- Holder for one end of a single upright pine slat on the outside of a steel wall or door. It is welded to the skin before the wall or door is painted. The same part serves upper and lower ends.
- The slat is 95 mm wide and 20 mm thick, and is slid in from the side. Its middle may lie up to 14.5 mm to one side of the screw.
- One 3.5 mm wood screw comes from behind, through the wall's skin, and enters the slat 38.5 mm from its end. Nothing may be undone from the street.
- Beside a door lock the next slat begins 75 mm from the screw's line. On the piers two slats' ends stand 18 mm apart, with a holder on each.
- Rain runs down the slat. Its end grain must not stand in water, and the wood swells and shrinks.
- The faces between holder, wall and slat can't be painted after assembly.
- 16 in a station, 3,200 a year.

A slat that slides in sideways needs a holder with open ends, so this is a short folded channel of 1.5 mm sheet. Its gap is 20.5 mm for the 20 mm slat, which leaves the wood a little room to swell.

The front lip is 28 mm high and hides the slat's end. The back is 54 mm high, because the screw passes it 46 mm up; its hole is 4.5 mm. The screw therefore sits above the front lip but behind the slat, out of reach from the street.

The screw enters the slat 38.5 mm from its end, so that end stands 46 − 38.5 − 1.5 = 6 mm over the channel's floor. With the hole only 42 mm up it would stand 2 mm over it, too little to keep its end grain out of water: a wet 2 mm gap can hold 2 × 0.072 / (1000 × 9.81 × 0.002) = 0.007 m, or 7 mm, of water by surface tension, and only 2 mm of head drives it out at the open ends. A 6 mm gap holds only 2 × 0.072 / (1000 × 9.81 × 0.006) = 0.0024 m, or 2.4 mm, too little to reach the wood.

On the piers the two holders still clear each other by 18 − 2 × (6 + 1.5) = 3 mm. A gap of 8 mm would need 2 × (8 + 1.5) = 19 mm there, more than the 18 mm between the slats' ends.

Each holder is welded on with its hole over the one in the skin. The slat's lower end rests on a loose 6 mm strip while it is screwed, and the strip is then drawn out at an open end.

The length is 140 mm. A slat that lies 14.5 mm off the screw reaches 47.5 + 14.5 = 62 mm to one side, still within the 70 mm of half a rail.

Paint doesn't reach the lap on the wall, nor surely the depth of the 3 mm slot between two holders on a pier, so the sheet is galvanised DX51D. The zinc is ground off at the weld seams, which get zinc-rich primer. The 3 mm slot would also stay wet, since surface tension can hold 2 × 0.072 / (1000 × 9.81 × 0.003) = 0.0049 m, or 4.9 mm, of water in it. So after painting it is closed along its front and at both ends with polyurethane sealant.

The part in OpenSCAD (millimetres):

```openscad
// Short slat rail.

$fn = 96;

SCREW_HOLE = 4.5;
SLAT_T = 20;
RAIL_T = 1.5;
RAIL_FRONT = 28;
RAIL_BACK = 54;
SHORT_RAIL = 140;
SLAT_SCREW_IN = 46;  // keeps the slat's end 6 mm over the floor, out of the water
eps = 0.01;

length = SHORT_RAIL;
screws = [0];

depth = SLAT_T + 2 * RAIL_T + 0.5;

// Upright rectangle on the x axis, with its two lower corners rounded.
module trough(width, height, r) {
    hull() {
        for (x = [r, width - r])
            translate([x, r]) circle(r);
        translate([0, r]) square([width, height - r]);
    }
}

// Section of the folded sheet, with the inside radius equal to its thickness.
module rail_section() {
    difference() {
        translate([-depth, 0]) trough(depth, RAIL_BACK, 2 * RAIL_T);
        translate([RAIL_T - depth, RAIL_T])
            trough(depth - 2 * RAIL_T, RAIL_BACK, RAIL_T);
        // The front flange is lower than the back.
        translate([-depth - eps, RAIL_FRONT]) square([depth / 2, RAIL_BACK]);
    }
}

difference() {
    rotate([90, 0, 90])
        linear_extrude(length, center = true) rail_section();
    for (x = screws)
        translate([x, 0, SLAT_SCREW_IN])
            rotate([90, 0, 0]) cylinder(d = SCREW_HOLE, h = 20, center = true);
}
```
